We need the pressure barrel of an air cylinder whose piston drives a carriage through a lengthwise slot. Datum: centre of the 78 mm square caps, whose faces are 520 mm apart; y to the back, z to the slot. The 50 mm piston runs at z 7, and its 7 mm neck leaves through the slot. An inner plastic band, 19.7 mm wide, seals the slot; its rib is 7.7 mm wide, with barbs 8.8 mm across at z 35.4. An outer steel band, 19×0.3 mm, lies below the surface on two 3×1.5 mm magnet strips at y ±7.5. Each cap has a 12 mm plug, four M8 screws on a 61 mm square reaching 13.5 mm in, and an air port at y -19.5, z -21.5. Guide slides with 90° edges, 3.9 mm deep, run on the ±z faces at y -26.5. The back takes 5 mm T-slot switches. Pressure is 8 bar. Yearly need: 500.

Everything but the end threads and the bore's lead-ins runs the full length, so this is an extrusion in 6063-T6; 260 m a year pays for the die. A web across the slot keeps the bore round while a broach sizes it. Then the slot is slit open and the barrel hard anodised for the seals.

The slot is 8 mm wide, 0.5 mm clear of the neck on each side, and widens to 8.8 mm for the barbs. The inner band's seats slope at 35° and run into the bore without a step. Pressure then holds the lips on them even if the slot opens, by an estimated 0.4 mm at 8 bar, still to be tested.

The vees are 4.6 mm deep, which leaves 0.7 mm under the slides for grease. They repeat on all four faces. Hollows round the bore leave a truss and save about 1 kg. The screw cores are extruded through, and tapped 17 mm deep at each end.

The part in build123d (millimetres):

```python
"""Barrel."""

from math import radians, sqrt, tan
from build123d import *

BORE = 50
STROKE = 250
SIDE = 78
HALF = SIDE / 2
CORNER = 5
BORE_Z = 7  # the bore lies high, so that the slot is short
EDGE = 0.5
DRILL_POINT = 118
CORE = {4: 3.3, 5: 4.2, 6: 5, 8: 6.8}
CAP_SCREW_AT = 30.5
CAP_SCREW = 8
PLUG_L = 12
DAMPER_T = 4
DAMPER_STEP = 2
TRANSFER_D, TRANSFER_Y, TRANSFER_Z = 12, 19.5, -21.5  # carries air to the far cap
PISTON_END = 121
BARREL_L = STROKE + 2 * (PISTON_END + PLUG_L + DAMPER_T - DAMPER_STEP)
BARREL_TAPPED = 17
BORE_LEAD = 0.8
VEE_AT, VEE_W, VEE_DEPTH = 26.5, 10, 4.6
FLUTE_Z, FLUTE_W, FLUTE_DEPTH = 12.5, 10, 3.5
SENSOR_Z, SENSOR_MOUTH, SENSOR_DEPTH = -6.5, 10, 6
SENSOR_W, SENSOR_LIP, SENSOR_CORNER = 12, 1.5, 2
SWITCH_MOUTH, SWITCH_W, SWITCH_LIP, SWITCH_DEPTH = 5.2, 6.5, 1.3, 4.8  # the 5 mm T-slot of drop-in cylinder switches, in the back
SOLE_VOID = [(-17.5, -35.5), (17.5, -35.5), (9, -21.5), (-9, -21.5)]
FLANK_VOID = [(29.5, -15), (29, -24), (33.5, -24), (37, -20.5), (37, -15)]
SHOULDER_VOID = [(26, 17), (33, 20), (33, 24.5), (26, 24.5)]
CROWN_VOID = [(11, 37), (11, 32.5), (17.5, 29), (24, 21.5), (24, 33.5), (20.5, 37)]
VOID_CORNER = 1.5
SLOT_W, BARB, BARB_Z = 8, 0.4, 35
BAND_SEAT_W, BAND_SEAT_ANGLE = 20, 35  # the seal band's seat runs out into the bore without a step
BAND_SEAT_Z = BORE_Z + sqrt(BORE**2 - BAND_SEAT_W**2) / 2
RECESS_W, RECESS_DEPTH = 20, 0.8
STRIP_W, STRIP_T, STRIP_Y = 3, 1.5, 7.5  # magnet strips
COVER_Z = HALF - RECESS_DEPTH
GLUE_PLAY = 0.1
BOTH = (1, -1)
CAP_SCREWS = [(y * CAP_SCREW_AT, z * CAP_SCREW_AT) for y in BOTH for z in BOTH]
FROM_BASE = (Align.CENTER, Align.CENTER, Align.MIN)
X = Vector(1, 0, 0)


def along(at, way):
    """The place whose z axis points along way."""
    return Location(Plane(at, z_dir=way))


def hole(at, way, d, depth, point=True, mouth=0):
    """Cuts a hole from at along way, with the drill's point or a flat floor, and a countersink of diameter mouth."""
    with Locations(along(at, way)):
        Cylinder(d / 2, depth, align=FROM_BASE, mode=Mode.SUBTRACT)
        if mouth:
            Cone(mouth / 2, d / 2, (mouth - d) / 2, align=FROM_BASE, mode=Mode.SUBTRACT)
        if point:
            with Locations((0, 0, depth)):
                Cone(d / 2, 0, d / 2 / tan(radians(DRILL_POINT / 2)), align=FROM_BASE, mode=Mode.SUBTRACT)


def both_halves(half):
    """The corners of a section that is symmetric in y."""
    return half + [(-y, z) for y, z in reversed(half)]


def on_seat(y):
    """The point of the seal band's seat at y."""
    return y, BAND_SEAT_Z + (BAND_SEAT_W / 2 - y) * tan(radians(BAND_SEAT_ANGLE))


def barrel_section():
    with BuildSketch() as section:
        RectangleRounded(SIDE, SIDE, CORNER)
        with Locations((0, BORE_Z)):
            Circle(BORE / 2, mode=Mode.SUBTRACT)
        # Slot, with the seats of both bands
        wall = [(BAND_SEAT_W / 2, BORE_Z), on_seat(BAND_SEAT_W / 2), on_seat(SLOT_W / 2), (SLOT_W / 2, BARB_Z), (SLOT_W / 2 + BARB, BARB_Z + BARB),
                (SLOT_W / 2 + BARB, COVER_Z), (RECESS_W / 2, COVER_Z), (RECESS_W / 2, HALF)]
        Polygon(*both_halves(wall), align=None, mode=Mode.SUBTRACT)
        with Locations(*[(side * STRIP_Y, COVER_Z - STRIP_T / 2) for side in BOTH]):
            Rectangle(STRIP_W + GLUE_PLAY, STRIP_T, mode=Mode.SUBTRACT)
        # Two guide grooves in each face
        root = VEE_W / 2 - VEE_DEPTH
        with PolarLocations(HALF, 4), Locations((0, VEE_AT), (0, -VEE_AT)):
            Polygon((0, -VEE_W / 2), (0, VEE_W / 2), (-VEE_DEPTH, root), (-VEE_DEPTH, -root), align=None, mode=Mode.SUBTRACT)
        with Locations((-HALF, FLUTE_Z)):
            RectangleRounded(2 * FLUTE_DEPTH, FLUTE_W, EDGE, mode=Mode.SUBTRACT)
        with Locations((HALF, FLUTE_Z)):
            Rectangle(SWITCH_DEPTH + SWITCH_LIP, SWITCH_MOUTH, mode=Mode.SUBTRACT)
        with Locations((HALF - (SWITCH_DEPTH + SWITCH_LIP) / 2, FLUTE_Z)):
            RectangleRounded(SWITCH_DEPTH - SWITCH_LIP, SWITCH_W, EDGE, mode=Mode.SUBTRACT)
        for side in BOTH:
            with Locations((side * HALF, SENSOR_Z)):
                Rectangle(SENSOR_DEPTH + SENSOR_LIP, SENSOR_MOUTH, mode=Mode.SUBTRACT)
            with Locations((side * (HALF - (SENSOR_DEPTH + SENSOR_LIP) / 2), SENSOR_Z)):
                RectangleRounded(SENSOR_DEPTH - SENSOR_LIP, SENSOR_W, SENSOR_CORNER, mode=Mode.SUBTRACT)
            with Locations((side * TRANSFER_Y, TRANSFER_Z)):
                Circle(TRANSFER_D / 2, mode=Mode.SUBTRACT)
        # The voids leave a truss round the bore: at 8 bar the slot gapes about 0.4 mm, and the wall bears 65 MPa
        pairs = [[(side * y, z) for y, z in corners][::side] for corners in (FLANK_VOID, SHOULDER_VOID, CROWN_VOID) for side in BOTH]
        for corners in (SOLE_VOID, *pairs):
            with BuildSketch(mode=Mode.SUBTRACT) as void:
                Polygon(*corners, align=None)
                fillet(void.vertices(), VOID_CORNER)
        with Locations(*CAP_SCREWS):
            Circle(CORE[CAP_SCREW] / 2, mode=Mode.SUBTRACT)
    return section.sketch


with BuildPart() as barrel:
    extrude(Plane.YZ * barrel_section(), BARREL_L / 2, both=True)
    for end in BOTH:
        hole((end * BARREL_L / 2, 0, BORE_Z), -end * X, BORE - 1, BORE_LEAD, point=False, mouth=BORE + 2 * BORE_LEAD)
        for y, z in CAP_SCREWS:
            hole((end * BARREL_L / 2, y, z), -end * X, CAP_SCREW, BARREL_TAPPED, point=False, mouth=CAP_SCREW + EDGE)

result = barrel.part
```
